In each pole of an outdoor 40.5 kV breaker, a vacuum interrupter hangs from a metal cap inside a porcelain tube. Silicone is poured round it to insulate it. This part keeps the silicone's swelling and shrinking from straining the porcelain. Distances count down from the cap's underside.

- Porcelain and its flange: one straight bore of 136 mm.
- Interrupter: 66 mm across down to 43 mm, 112 mm to 56 mm, then a ceramic body of 120 mm to 361 mm, and 112 mm again to 381 mm.
- The silicone is poured with the pole upside down, and fills it from the cap to 379 mm. It must bond to this part, and this part to the porcelain, with no open path for moisture or a discharge.
- Over 50 K, the silicone's volume changes by 4.2%.
- -30 to +40 °C outside, warmer within.
- 900 poles a year.

Silicone rubber is soft but hardly compressible. Shut in between ceramic and porcelain, it would press on them when warm and pull away when cold. Something beside it has to change volume, so the porcelain is lined with closed-cell silicone sponge. Closed cells keep their gas and don't soak up the liquid silicone, which bonds to the lining's surface.

Round the ceramic there are (136 - 120) / 2 = 8 mm. The lining takes 4 mm and leaves 4 mm for solid silicone. It is therefore a tube of 136 mm outside, 128 mm inside and 379 mm long, as far as the silicone reaches.

That leaves 975 cm³ of silicone, which changes by 4.2%, or 41 cm³: 7% of the sponge's 629 cm³. Near the cap the silicone is thickest: 4.2% of 406 cm³, or 17 cm³, meets 71 cm³ of sponge. That is 24%.

The section is the same all along, so it is extruded as a tube, cut to length and glued in.

The model, in build123d:

```python
"""Potting cushion. Lines the porcelain all along the potting, which swells or shrinks by 41 cm3 in 50 K. That is 7% of the cushion, and 24% near the cap: under 0.1 MPa. z = 0 is the end away from the cap."""

from build123d import *

STAND_H = 750
BOX_H = 250
BOX_TOP = STAND_H + BOX_H
INSULATOR_H = 467  # over its two flanges
PORCELAIN_BORE = 136
BASE_T = 5
HOUSING_H = 72
LOWER_Z = BOX_TOP + BASE_T
HOUSING_Z = LOWER_Z + INSULATOR_H
UPPER_Z = HOUSING_Z + HOUSING_H
CAP_Z = UPPER_Z + INSULATOR_H
ENVELOPE_Z = 1650
SEAL_RING_H = 10
SEAL_RING_SEAT = 2
END_GAP = SEAL_RING_H - SEAL_RING_SEAT  # from the ceramic to an end plate
BOTTOM_END_T = 12
POTTING_Z = ENVELOPE_Z - END_GAP - BOTTOM_END_T + 2
CUSHION_T = 4  # closed-cell sponge between the potting and the porcelain
STANDING = (Align.CENTER, Align.CENTER, Align.MIN)
CENTRE = [(0, 0)]


def boss(d, z0, z1, at=CENTRE, mode=Mode.ADD):
    with Locations(*[(x, y, z0) for x, y in at]):
        Cylinder(d / 2, z1 - z0, align=STANDING, mode=mode)


def bore(d, z0, z1, at=CENTRE):
    boss(d, z0, z1, at, Mode.SUBTRACT)


d = PORCELAIN_BORE
inside = PORCELAIN_BORE - 2 * CUSHION_T
length = CAP_Z - POTTING_Z

with BuildPart() as part:
    boss(d, 0, length)
    bore(inside, 0, length)

result = part.part
```
